- Job: one of two cross-beams that carry the deck under a robot's lamp tower.
- Datum: the middle of the beam's length.
- It lies across the tops of two upright steel posts, 25 mm square tube, with centres 120 mm to each side. It becomes part of their welded frame.
- The deck lies flat on top. Its two M6 countersunk screws come down 85 mm to each side of the middle, and reach 10 mm below the deck.
- Load: up to 430 N at each screw, down or nearly as much up, when the tower is pushed.
- Dry, inside covers.
- 400 needed a year.

Each screw pulls 35 mm from a post's centre, so the beam bends with 430 × 35 = 15 N m. I use 25 × 12 mm flat bar in S235, sawn to length. At the M6 holes the section modulus is (25 − 6) × 12²/6 = 456 mm³, which gives 33 MPa.

Strength would allow a thinner bar, but the screws reach 10 mm down and find full thread in 12 mm, with no nuts to hold under the deck. The 25 mm width matches the posts.

At 281 mm the bar runs 8 mm past the posts' outer faces, which gives each end a ledge for a fillet weld. The holes are drilled and tapped after welding, so that weld shrinkage doesn't shift them away from the deck's holes.

CAD program (build123d, mm):

```python
"""Frame beam."""

import math
from collections import namedtuple
from build123d import *

UP = (0, 0, 1)
FRONT = (0, -1, 0)
REAR = (0, 1, 0)
SIDES = (1, -1)  # the robot's left, then its right
ENDS = (Location(), Rot(0, 0, 180))  # front, then rear
FLIP = Rot(180, 0, 0)
ON = (Align.CENTER, Align.CENTER, Align.MIN)
STEEL_T = 4
TUB_Z, TUB_X, TUB_Y, CHASSIS_TOP = 24, 200, 135, 235
SHELF_Z = 100
PLATE_TOP = CHASSIS_TOP + STEEL_T
CASTER_X = 162
CASTER_Y = 210
CASTER_PLATE_T = 3
CASTER_HOLES = 48
WHEEL_D, WHEEL_W, WHEEL_X = 150, 40, 174
AXLE_Z = WHEEL_D / 2
RIM_RECESS = 3.5
OUTPUT_X = 204
OUTPUT_CIRCLE = 31.5
HUB_END = WHEEL_X + WHEEL_W - RIM_RECESS
GEARBOX_L = 84
MOTOR_L = 76
BRAKE_L = 28
GEARBOX_X = OUTPUT_X - GEARBOX_L
MOTOR_X = GEARBOX_X - MOTOR_L
BRAKE_X = MOTOR_X - BRAKE_L
GEARBOX_HOLES = 58
MOTOR_CIRCLE = 70
MOTOR_FLANGE_T = 5
BRAKE_CIRCLE = 46
BRAKE_SUNK = 3.5
ENCODER_EARS = 44
ENCODER_EAR_T = 2
CARRIER_X = 170
CARRIER_T = 36
CARRIER_H = 76
LUG_H = 60
TAIL_H = 24
GUIDE_X = CARRIER_X - CARRIER_T / 2
GUIDE_Y = 66
BUSH_FLANGE_T = 3
SPRING_FITTED = 60
BUFFER_H = 10
CARRIER_TOP = AXLE_Z + CARRIER_H / 2
TAIL_Z = CARRIER_TOP - LUG_H
SPRING_Z = CARRIER_TOP + BUSH_FLANGE_T
SPRING_TOP = SPRING_Z + SPRING_FITTED
TRAVEL = TAIL_Z - (TUB_Z + STEEL_T + BUFFER_H)
BUMP_Z = TAIL_Z + TAIL_H + TRAVEL + BUFFER_H
SKIRT_X = 223
SKIRT_Y = 291
SKIRT_T = 2
SKIRT_SCREW_Y, SKIRT_SCREW_Z = (-40, -170), 222
PANEL_Z = 157
PANEL_HOLES = (222, 60)
PANEL_T = 2
BUMPER_Z = 66
RAIL_WALL = 2.5
CHARGE_Z = 130
CHARGE_HOLES = 120
LIDAR_Y = -236
LIDAR_Z = 190
LIDAR_HOLES = 40
THIN_T = 2
SPACER_X = 140
SPACER_Y = 118
COVER_X = 226
COVER_Y = 298
COVER_T = 3
FLOOR_Z, FRONT_TOP, REAR_TOP = 280, 567, 615
SEAM_Y = (-78, 110)
TIE_Y = -125
TIE_Z = 483
DRAFT = 1  # the walls lean in to leave the forming tool
FLOOR_T = 4
FLOOR_TOP = FLOOR_Z + FLOOR_T
GAP_H = FLOOR_Z - PLATE_TOP
DOT_X, DOT_Z = 121, 313
SONAR_Z = 498
SONAR_Y = -289.5
SONAR_PLATE = (166, 104)
SCANNER_Z = 268
SCANNER_W = 50
SCANNER_BODY = 36
GUARD_BASE = 4
GUARD_WALL = 3.5
GUARD_SCREW_Y = 19
GUARD_SCREW_Z = 291
GUARD_DRAFT = 1
GUARD_W = SCANNER_W + 0.1 + 2 * GUARD_WALL
GUARD_PIN_Z = GUARD_BASE + SCANNER_BODY / 2
GUARD_SEAT = 1.7
CONTROLLER_AT = (-139, 195)
AERIAL_AT = (-115, 262)
REAR_STOP_AT = (155, 185)
TUBE = 25
POST_X = 120
POST_Y = 90
DECK_T = 10
DECK_EAR_X = 182
DECK_EAR_Y = -135
DECK_TOP = FRONT_TOP - COVER_T
BEAM_T = 12
BEAM_Z = DECK_TOP - DECK_T - BEAM_T
COMPUTER_Y = -150
COMPUTER_Z = 440
ARCH_X = 175
ARCH_FOOT = 36
ARCH_SCREW_X = 150
ARCH_ROWS = 22
BATTERY_Y = 134
BATTERY_SIZE = (260, 168, 210)
STRAP_Y = 165
STRAP_T = 3
STRAP_FOOT = 26
FAN_X = 55
FAN_Z = 548
FAN_HOLES = 71.5
TOWER_Y = -117
FLANGE_T = 6
FOOT_CIRCLE = 160
CAP_CIRCLE = 76
SHELL_T = 1.5
TOWER_PLATE_T = 3
PILLAR_R, PILLAR_H = 106, 50
SOCKET_PLATE_Z = DECK_TOP + PILLAR_H
LAMPS = 5
LAMP_R = 125
HOLDER_HOLES = 44
HEAD_Z = 1569
HEAD_TOP = 1700
WINDOWS = 6
BEZEL_AT = 162
BOARD_T = 1.6
BOARD_PITCH = (70, 70)
BOARD_X = 87
BOARD_Z = 148
BOARD_PILLAR = 14
BOARD_HOLES = [(k * BOARD_PITCH[0], e * BOARD_PITCH[1] / 2) for k in (-1, 0, 1) for e in (-1, 1)]
RAIL_X = -11
RAIL_Z = 159
RAIL_L = 270


def at(x, y, z, normal=UP, across=None):
    """A place whose z axis is the normal."""
    return Location(Plane((x, y, z), x_dir=across or ((0, 1, 0) if abs(normal[0]) > 0.9 else (1, 0, 0)), z_dir=normal))


def grid(home, dx, dy, z=0):
    """The corners of a rectangle about a place."""
    return [home * Pos(x, y, z) for x in sorted({-dx / 2, dx / 2}) for y in sorted({-dy / 2, dy / 2})]


def ring(home, radius, count, z=0, start=0):
    """Places round a circle, the first toward -y."""
    return [home * Rot(0, 0, start + 360 * k / count) * Pos(0, -radius, z) for k in range(count)]


def both_ends(places):
    return [end * place for end in ENDS for place in places]


def on_cover(wall, along, z, depth=0):
    """A place on the outside of the module's leaning wall: "front", "rear", or a side (1 or -1)."""
    turn, reach = {"front": (0, COVER_Y), "rear": (180, COVER_Y), 1: (90, COVER_X), -1: (-90, COVER_X)}[wall]
    return Rot(0, 0, turn) * Pos(along, -reach, FLOOR_Z) * Rot(90 - DRAFT, 0, 0) * Pos(0, z - FLOOR_Z, -depth)


AXLES = [at(0, 0, AXLE_Z, (s, 0, 0)) for s in SIDES]
GUIDES = [Pos(s * GUIDE_X, 0, 0) * end * Pos(0, GUIDE_Y, 0) for s in SIDES for end in ENDS]  # left rear, left front, right rear, right front
PERCHES = [g * Pos(0, TUB_Y - STEEL_T - GUIDE_Y, BUMP_Z) for g in GUIDES]
CASTERS = grid(Pos(0, 0, SHELF_Z), 2 * CASTER_X, 2 * CASTER_Y)
SPACERS = [Pos(s * SPACER_X, k * SPACER_Y, PLATE_TOP) for s in SIDES for k in (-1, 0, 1)]
PANEL = at(0, SKIRT_T + PANEL_T - SKIRT_Y, PANEL_Z, FRONT)
CHARGER = at(0, SKIRT_Y - SKIRT_T, CHARGE_Z, REAR)
LIDARS = both_ends([Pos(0, LIDAR_Y, LIDAR_Z)])
BOARD = at(BOARD_X, STEEL_T - TUB_Y - BOARD_PILLAR, BOARD_Z, FRONT)
DIN_RAIL = at(RAIL_X, TUB_Y, RAIL_Z, REAR, (-1, 0, 0))
TOWER = Pos(0, TOWER_Y, 0)
FOOT = TOWER * Pos(0, 0, DECK_TOP)
SOCKET_PLATE = TOWER * Pos(0, 0, SOCKET_PLATE_Z)
HEAD, COLUMN_CAP, LID = (TOWER * Pos(0, 0, z) for z in (HEAD_Z, HEAD_Z - FLANGE_T, HEAD_TOP - SHELL_T))
BALLAST_PLATE = at(0, TOWER_Y - POST_Y - TUBE / 2, FLOOR_TOP, FRONT)
SONAR = at(0, SONAR_Y, SONAR_Z, FRONT)
SONAR_STANDS = TOWER_Y - POST_Y - TUBE / 2 - FLOOR_T - SONAR_Y
ARCH, STRAP, TRAY = Pos(0, SEAM_Y[1], FLOOR_TOP), Pos(0, STRAP_Y, FLOOR_TOP), Pos(0, BATTERY_Y, FLOOR_TOP)
GUARDS = [on_cover(s, 0, SCANNER_Z) * Rot(0, 0, 90 - 90 * s) for s in SIDES]
TIES = [on_cover(s, s * TIE_Y, TIE_Z, COVER_T) * Rot(0, 0, 90 - 90 * s) for s in SIDES]
FANS = [on_cover("rear", s * FAN_X, FAN_Z, COVER_T) for s in SIDES]
CRADLE, AERIAL, REAR_STOP = (Pos(*spot, REAR_TOP) for spot in (CONTROLLER_AT, AERIAL_AT, REAR_STOP_AT))
HOLDERS = ring(SOCKET_PLATE, LAMP_R, LAMPS, TOWER_PLATE_T, start=180)
BEZELS = ring(HEAD, BEZEL_AT, WINDOWS, TOWER_PLATE_T)
PILLARS = ring(FOOT, PILLAR_R, LAMPS)
EARTHS = [*[Pos(-75, y, FLOOR_TOP) for y in (25, 10, -5)], *ring(FOOT, 72, 1, FLANGE_T, start=-120), ring(SOCKET_PLATE, 85, 1, start=-135)[0] * FLIP]  # paint is masked under the lugs
Unit = namedtuple("Unit", "place size holes sockets")
FOOT_T = 3
DRIVER = Unit(at(-64, -TUB_Y, 155, FRONT), (116, 90, 34), (128, 56), {
    "plus": (-44, 28), "minus": (-24, 28), "left motor": (24, -28), "right motor": (-24, -28), "counts": (0, 28), "bus": (24, 10), "stop": (-44, 0)})
COMPUTER = Unit(at(-POST_X - TUBE / 2 - FLOOR_T, COMPUTER_Y, COMPUTER_Z, (-1, 0, 0), UP), (146, 92, 48), (158, 74), {
    "power": (55, -20), "driver": (-33, 25), "board": (-11, 25), "front lidar": (11, 25), "service": (33, 25), "rear lidar": (55, 25),
    "router": (-55, 25), "battery": (-44, -20)})
EDGE_COUPLER = Unit(Pos(52, -230, SHELF_Z + STEEL_T) * Rot(0, 0, 90), (44, 20, 14), (56, 0), {"edge": (11, 0), "relay": (-11, 0)})
INVERTER = Unit(Pos(0, TOWER_Y, FLOOR_TOP), (190, 126, 62), (202, 100), {"plus": (75, -20), "minus": (75, 25), "mains": (-75, -35), "earth": (-75, 35)})
ROUTER = Unit(Pos(-180, TOWER_Y, FLOOR_TOP) * Rot(0, 0, 90), (96, 64, 28), (108, 0), {"link": (32, 14), "left scanner": (32, -14), "right scanner": (8, 14), "dock": (-24, -18), "aerial": (-24, 0)})
LAMP_CONTACTORS = [Unit(Pos(174, y, FLOOR_TOP) * Rot(0, 0, 90), (52, 40, 56), (64, 0), {"in": (15, 10), "out": (-15, 10), "control": (0, -10)}) for y in (-136, -214)]
MAIN_FUSE = Unit(Pos(176, -58, FLOOR_TOP) * Rot(0, 0, 90), (52, 40, 30), (64, 0), {"in": (16, 0), "base": (-15, 10), "lamps": (-15, -10)})
BATTERY = Unit(TRAY * Pos(0, 0, THIN_T), BATTERY_SIZE, None, {"plus": (95, -62), "minus": (-95, -62), "inverter": (-70, -62), "remote": (0, -62),
                                                              "charge": (70, -62), "data": (-24, -62), "release": (24, -62)})
CHARGE_POST, FUSE_POST_X = Pos(*BATTERY.sockets["charge"], BATTERY_SIZE[2]), 12
CHARGE_FUSE = Unit(BATTERY.place * CHARGE_POST * Pos(-FUSE_POST_X, 0, 0), (44, 20, 14), None, {"in": (-FUSE_POST_X, 0)})
BALLASTS = [Unit(BALLAST_PLATE * Pos(50 * (k - 2), 82, FLOOR_T) * Rot(0, 0, 90), (126, 40, 26), (138, 0), {"in": (-45, -9), "on": (-45, 9), "lamp": (40, 0)}) for k in range(LAMPS)]


def feet(*units):
    return [place for unit in units for place in grid(unit.place, *unit.holes, FOOT_T)]


Screws = namedtuple("Screws", "standard d length places")
CAP, BUTTON, SUNK = "ISO4762", "ISO7380", "ISO10642"
BOLT_SQUARE = MOTOR_CIRCLE / math.sqrt(2)
BRAKE_HOLES, ENCODER_HOLES = ring(Location(), BRAKE_CIRCLE / 2, 3, start=90), grid(Location(), 0, ENCODER_EARS)
OUTPUT_HOLES = ring(Location(), OUTPUT_CIRCLE / 2, 4, start=45)
WASHER_T, LUG_T = 1, 1
SCREWS = {
    "Caster screw": Screws(CAP, 6, 12, [p * FLIP for c in CASTERS for p in grid(c, CASTER_HOLES, CASTER_HOLES, -CASTER_PLATE_T)]),
    "Gearbox screw": Screws(CAP, 5, 20, [p for a in AXLES for p in grid(a, GEARBOX_HOLES, GEARBOX_HOLES, CARRIER_X)]),
    "Motor screw": Screws(CAP, 4, 12, [p * FLIP for a in AXLES for p in grid(a, BOLT_SQUARE, BOLT_SQUARE, GEARBOX_X - MOTOR_FLANGE_T)]),
    "Brake screw": Screws(CAP, 3, 30, [a * p * Pos(0, 0, BRAKE_X + BRAKE_SUNK) * FLIP for a in AXLES for p in BRAKE_HOLES]),
    "Encoder screw": Screws(BUTTON, 3, 6, [a * p * Pos(0, 0, BRAKE_X - ENCODER_EAR_T) * FLIP for a in AXLES for p in ENCODER_HOLES]),
    "Wheel screw": Screws(BUTTON, 5, 16, [a * p * Pos(0, 0, HUB_END) for a in AXLES for p in OUTPUT_HOLES]),
    "Lower rod screw": Screws(BUTTON, 8, 16, [g * Pos(0, 0, TUB_Z) * FLIP for g in GUIDES]),
    "Upper rod screw": Screws(BUTTON, 8, 16, [g * Pos(0, 0, SPRING_TOP + STEEL_T) for g in GUIDES]),
    "Perch screw": Screws(CAP, 6, 12, [p * at(0, STEEL_T, z, REAR) for p in PERCHES for z in (22, SPRING_TOP - BUMP_Z - 18)]),
    "Driver screw": Screws(CAP, 4, 8, feet(DRIVER)),
    "Computer screw": Screws(CAP, 4, 8, feet(COMPUTER)),
    "Coupler screw": Screws(CAP, 4, 8, feet(EDGE_COUPLER)),
    "Rail screw": Screws(BUTTON, 4, 6, grid(DIN_RAIL, RAIL_L - 50, 0, 1)),
    "Board screw": Screws(BUTTON, 3, 6, [BOARD * Pos(x, y, BOARD_T) for x, y in BOARD_HOLES]),
    "Lidar screw": Screws(BUTTON, 3, 8, [p * FLIP for lidar in LIDARS for p in grid(lidar, LIDAR_HOLES, LIDAR_HOLES, -THIN_T)]),
    "Lidar bracket screw": Screws(BUTTON, 4, 6, [p * FLIP for lidar in LIDARS for p in grid(lidar, 104, 36, CHASSIS_TOP - THIN_T - LIDAR_Z)]),
    "Lower spacer screw": Screws(CAP, 8, 16, [p * Pos(0, 0, -STEEL_T) * FLIP for p in SPACERS]),
    "Upper spacer screw": Screws(CAP, 8, 16, [p * Pos(0, 0, GAP_H + FLOOR_T) for p in SPACERS]),
    "Top plate screw": Screws(BUTTON, 6, 12, both_ends(grid(Pos(0, -192, PLATE_TOP), 2 * TUB_X - 38, 70))),
    "Skirt screw": Screws(BUTTON, 4, 8, both_ends([at(s * SKIRT_X, y, SKIRT_SCREW_Z, (s, 0, 0)) for s in SIDES for y in SKIRT_SCREW_Y])),
    "Bumper nose screw": Screws(BUTTON, 4, 8, both_ends(grid(at(0, -SKIRT_Y - RAIL_WALL, BUMPER_Z, FRONT), 100, 0))),
    "Bumper side screw": Screws(BUTTON, 4, 8, both_ends([at(s * (SKIRT_X + RAIL_WALL), y, BUMPER_Z, (s, 0, 0)) for s in SIDES for y in (-95, -165)])),
    "Panel screw": Screws(BUTTON, 3, 6, grid(PANEL, *PANEL_HOLES, PANEL_T + SKIRT_T)),
    "Charger screw": Screws(BUTTON, 4, 10, grid(CHARGER, CHARGE_HOLES, 0, SKIRT_T)),
    "Floor unit screw": Screws(CAP, 4, 8, feet(INVERTER, ROUTER, *LAMP_CONTACTORS, MAIN_FUSE)),
    "Ballast screw": Screws(CAP, 4, 8, feet(*BALLASTS)),
    "Earth screw": Screws(CAP, 4, 6, [p * Pos(0, 0, LUG_T) for p in EARTHS]),
    "Charge fuse screw": Screws(CAP, 4, 16, [CHARGE_FUSE.place * Pos(FUSE_POST_X, 0, CHARGE_FUSE.size[2])]),
    "Strap screw": Screws(CAP, 4, 8, grid(STRAP, BATTERY_SIZE[0] + STRAP_FOOT + 10, 0, STRAP_T)),
    "Arch foot screw": Screws(CAP, 4, 10, grid(ARCH, 2 * ARCH_X + ARCH_FOOT + 6, 0, FLOOR_T)),
    "Sonar plate screw": Screws(BUTTON, 4, 8, grid(SONAR, SONAR_PLATE[0] + 26, 40, THIN_T - SONAR_STANDS)),
    "Deck screw": Screws(SUNK, 6, 20, grid(FOOT, 170, 2 * POST_Y)),
    "Column foot screw": Screws(CAP, 6, 16, ring(FOOT, FOOT_CIRCLE / 2, 6, FLANGE_T, start=30)),
    "Head screw": Screws(CAP, 6, 10, ring(HEAD, CAP_CIRCLE / 2, 6, TOWER_PLATE_T, start=30)),
    "Front cover screw": Screws(BUTTON, 4, 10, [on_cover("front", s * DOT_X, DOT_Z, -WASHER_T) for s in SIDES]),
    "Rear cover screw": Screws(BUTTON, 4, 10, [on_cover("rear", s * DOT_X, DOT_Z, -WASHER_T) for s in SIDES]),
    "Cover deck screw": Screws(BUTTON, 4, 10, [Pos(s * x, y, FRONT_TOP + WASHER_T) for x, y in ((DECK_EAR_X, DECK_EAR_Y), (138, -5)) for s in SIDES]),
    "Cover arch screw": Screws(BUTTON, 4, 10, grid(Pos(0, SEAM_Y[1], REAR_TOP), 2 * ARCH_SCREW_X, ARCH_ROWS, WASHER_T)),
    "Cover side screw": Screws(BUTTON, 4, 10, [on_cover(s, s * 80, GUARD_SCREW_Z, -WASHER_T) for s in SIDES]),
    "Cover tie screw": Screws(BUTTON, 4, 10, [t * Pos(0, 0, COVER_T + WASHER_T) for t in TIES]),
    "Guard screw": Screws(BUTTON, 4, 10, [on_cover(s, y, GUARD_SCREW_Z, -GUARD_SEAT) for s in SIDES for y in (-GUARD_SCREW_Y, GUARD_SCREW_Y)]),
    "Scanner screw": Screws(BUTTON, 4, 12, [g * at(e * (GUARD_W / 2 + (GUARD_PIN_Z - GUARD_BASE + 4) * math.tan(math.radians(GUARD_DRAFT))), 0, GUARD_PIN_Z, (e, 0, 0)) for g in GUARDS for e in (-1, 1)]),
    "Fan screw": Screws(BUTTON, 4, 35, [p for f in FANS for p in grid(f, FAN_HOLES, FAN_HOLES, COVER_T)]),
    "Cradle screw": Screws(BUTTON, 4, 12, grid(CRADLE, 60, 0, 3)),
    "Socket plate screw": Screws(BUTTON, 4, 10, [p * Pos(0, 0, PILLAR_H + TOWER_PLATE_T) for p in PILLARS]),
    "Lamp holder screw": Screws(BUTTON, 3, 8, [p for h in HOLDERS for p in grid(h, HOLDER_HOLES, 0, 4)]),
    "Bezel screw": Screws(BUTTON, 4, 8, [p * FLIP for b in BEZELS for p in grid(b * Pos(0, 12.5, 0), 64, 0, -TOWER_PLATE_T)]),
    "Lid screw": Screws(BUTTON, 4, 6, ring(LID, BEZEL_AT - 12.5, WINDOWS, SHELL_T)),
}


def holes(places, d, home, reach=14):
    """Through holes in the piece that stands at home."""
    with Locations(*[home.inverse() * place for place in places]):
        Cylinder(d / 2, 2 * reach, mode=Mode.SUBTRACT)


def tapped(home, *names, reach=14):
    for name in names:
        holes(SCREWS[name].places, SCREWS[name].d, home, reach)


BEAM_L = 2 * POST_X + TUBE + 16
BEAMS = grid(TOWER, 0, 2 * POST_Y, BEAM_Z)

with BuildPart() as beam:
    Box(BEAM_L, TUBE, BEAM_T, align=ON)
    tapped(BEAMS[0], "Deck screw", reach=40)

result = beam.part
```
